- Carries three planet gears and drives the sun shaft of the next gear stage in a robot joint. Depths run rearward from the joint's mounting face.
- Sun shaft, entering from the front: 10.6 mm shoulder at 12.6; 9.024 mm pilot to 14.3; then a hexagon, 7.015 mm across flats, to 16.7, its last 0.5 mm coned.
- Planets: at radius 9.45, 120° apart, each on a 3 mm bore bearing whose front face lies at 16.9. Only the inner ring, up to 4.3 mm, may be touched. Pins are 3.006 × 5 mm dowels, pressed in from one side.
- Around it turns a cage: plate bore 17 mm, plate rear face at 14.4, skirt bore 28.4 mm.
- The motor's sun gear begins at 17.0.
- Peak: 2.0 N m, 71 N a pin, reversing; up to 388 rpm.
- 1,500 a year.

The narrow point is the drive. Only about 1.3 mm of full hexagon fits in this depth, so peak torque presses its flats with roughly 2,000 / (6 × 2.0 × 1.3 × 1.0) = 130 MPa, reversing. That, and pins held at one end, call for steel: 42CrMo4, turned, milled, with the hexagon broached.

The two jobs at the shaft are split. A 9 mm bore, pressed 0.024 mm tight on the pilot, centres the carrier, and the hexagon takes the torque. A 13 mm hub reaches forward through the cage to the shaft's shoulder, which squares it.

The disc is 25.6 mm across and 2 mm thick, 0.3 mm behind the cage's plate. Three bosses, 4.3 mm across and 0.2 mm high, touch only the inner rings and keep the planets off the disc. With them the pin holes are 2.2 mm long: 1.9 mm of full 2.99 mm bore, which grips the pin, and a 0.3 mm countersink. Three 4.5 mm windows lie between the pins.

The part in build123d (millimetres):

```python
"""First carrier."""

import math
from collections import namedtuple
from build123d import *

Bearing = namedtuple("Bearing", "bore outside width inner_land outer_land flange flange_t", defaults=(0, 0))
Gear = namedtuple("Gear", "module teeth shift thinning internal coat", defaults=(False, 0))
OUTPUT_BEARING = Bearing(30, 37, 4, 32, 35.2)  # 6706-2RS, one on each side of the output planets
PLANET_BEARING = Bearing(4, 9, 2.5, 5.2, 7.6)  # open 684, in the next stage's planets: a pair bears 450 N standing, twice the load on a pin of that stage at peak torque
FIRST_BEARING = Bearing(3, 7, 3, 4.3, 6)  # 683ZZ
EDGE = 0.2
LEAD = 0.3
NOSE = 0.3  # the gap between parts that turn past each other
PLANETS = 3
THINNING1 = 0.015
SUN1 = Gear(0.3, 14, 0.3, THINNING1)
PLANET1 = Gear(0.3, 49, -0.3, THINNING1)
FACE2 = 2 * PLANET_BEARING.width
ORBIT1 = SUN1.module * (SUN1.teeth + PLANET1.teeth) / 2
POST_ANGLE = 180 / PLANETS
PLANET2_AT = 7.3
PLANET2_BACK = PLANET2_AT + FACE2
CAGE_PLATE = PLANET2_BACK + NOSE  # and the rear output bearing
CAGE_BACK = CAGE_PLATE + OUTPUT_BEARING.width
CAGE_PLATE_T = 1.8
PILOT_D = 9
PILOT_L = 1.7
HEX_AF = 7
HEX_LEAD = 0.5
HEX_AT = CAGE_PLATE + PILOT_L
CARRIER_D, CARRIER_T, CARRIER_HUB_D, CARRIER_HOLE = 25.6, 2, 13, 6.8
CARRIER_WINDOW_D, CARRIER_WINDOW_R = 4.5, 9.2
CARRIER_AT = CAGE_PLATE + CAGE_PLATE_T + NOSE
CARRIER_BACK = CARRIER_AT + CARRIER_T
PIN1_HOLE = 2.99
PLANET1_AT = CAGE_BACK + NOSE
BASE = (Align.CENTER, Align.CENTER, Align.MIN)


def chamfered(corners):
    """The points of an outline of (diameter, z) or (diameter, z, chamfer)."""
    points = []
    for k, (d, z, *size) in enumerate(corners):
        if not size:
            points.append((d, z))
            continue
        for other in (corners[k - 1], corners[(k + 1) % len(corners)]):
            share = size[0] / math.hypot((other[0] - d) / 2, other[1] - z)
            points.append((d + (other[0] - d) * share, z + (other[1] - z) * share))
    return points


def half_section(corners):
    """The sketch that is revolved into a round piece."""
    with BuildSketch(Plane.XZ) as sketch:
        with BuildLine():
            Polyline([(d / 2, z) for d, z in chamfered(corners)], close=True)
        make_face()
    return sketch.sketch


def face_at(z, rear=False):
    """A plane to drill from: toward the rear, or from the rear forward."""
    return Plane((0, 0, z), x_dir=(1, 0, 0), z_dir=(0, 0, 1 if rear else -1))


CARRIER = [(PILOT_D, CAGE_PLATE, LEAD), (CARRIER_HUB_D, CAGE_PLATE, EDGE), (CARRIER_HUB_D, CARRIER_AT), (CARRIER_D, CARRIER_AT, EDGE), (CARRIER_D, CARRIER_BACK),
           (CARRIER_HOLE, CARRIER_BACK), (CARRIER_HOLE, HEX_AT + 0.1 + HEX_LEAD), (PILOT_D, HEX_AT + 0.1)]

with BuildPart() as carrier:
    revolve(half_section(CARRIER), Axis.Z)
    with BuildSketch(Plane.XY.offset(HEX_AT)):
        RegularPolygon(HEX_AF / 2, 6, major_radius=False)
    extrude(amount=CARRIER_BACK - HEX_AT, mode=Mode.SUBTRACT)
    with Locations((0, 0, CARRIER_BACK)), PolarLocations(ORBIT1, PLANETS):  # a boss for each planet's inner ring
        Cylinder(FIRST_BEARING.inner_land / 2, PLANET1_AT - CARRIER_BACK, align=BASE)
    with Locations(face_at(PLANET1_AT, rear=True)):
        with PolarLocations(ORBIT1, PLANETS):
            CounterSinkHole(PIN1_HOLE / 2, PIN1_HOLE / 2 + LEAD, counter_sink_angle=90)
        with PolarLocations(CARRIER_WINDOW_R, PLANETS, POST_ANGLE):
            Hole(CARRIER_WINDOW_D / 2)

result = carrier.part
```
